Cooling water for a reactor passes through a removable valve panel, let into a bay of the reactor's painted steel stand. The panel needs something to screw to along its left and right edges. That is this part, two to a panel, 16 a year.

Take the centre of the bay as datum. The posts' inner faces are 244.5 mm to either side, and the bay is 310.8 mm high between two welded cross members. The panel is 1.52 mm sheet, and its back must lie 10 mm behind the front of the posts. Four M5 x 8 button-head screws hold it, at 230 mm to either side and 125 mm above and below centre.

Panel, valves and couplings weigh about 5 kg, so the four screws share 50 N, plus the push of a hand on the knobs. The panel comes off for service from the front, with no access behind it. Expect the odd splash of water.

Nobody can hold a nut behind the panel, so the thread has to be in the strip. Flat bar 4.76 mm thick gives an M5 screw nearly six turns, and the 8 mm screw reaches right through it after the 1.52 mm panel. The load is small; the thread sets the thickness.

Mild steel bar is sawn to length, drilled and tapped, then welded to the post and powder-coated with the stand, which also protects it from splashes. The two tapped holes are plugged while it is coated, as powder would clog an M5 thread.

The bar is 20.6 mm wide. The screw line is 14.5 mm from the edge that meets the post, which puts it 230 mm from the bay's centre. The other 6.1 mm backs the panel beyond the screw.

At 300.8 mm long, the strip stops 5 mm short of the cross members at each end and leaves room for the frame's own welds. The two holes go right through and lie evenly about the middle, so the same strip, turned over, fits the opposite post.

The model, in OpenSCAD:

```openscad
// Water panel strip, drawn for the post at +x. The origin is on the screw line, 230 mm from the bay's centre
// and level with it, on the face that the panel's back lies against; y points up and z to the front.

$fn = 96;

TUBE = 50.8;
HALF = TUBE / 2;
PANEL_SCREW_IN = 14.5;
STRIP_W = 20.637;
STRIP_T = 4.76;
STAND_Z0 = 120;
STAND_MID_Z = 507;
eps = 0.01;

module hole(d, z0, z1) {
    translate([0, 0, z0 - eps])
        cylinder(d = d, h = z1 - z0 + 2 * eps);
}

module strip(m, heights, opening) {
    length = opening - 10;
    difference() {
        translate([PANEL_SCREW_IN - STRIP_W, -length / 2, -STRIP_T])
            cube([STRIP_W, length, STRIP_T]);
        for (y = heights)
            translate([0, y, 0])
                hole(m, -STRIP_T, 0);
    }
}

WATER_H = STAND_MID_Z - HALF - STAND_Z0 - TUBE;
WATER_SCREW_Y = 125;

strip(5, [-WATER_SCREW_Y, WATER_SCREW_Y], WATER_H);
```
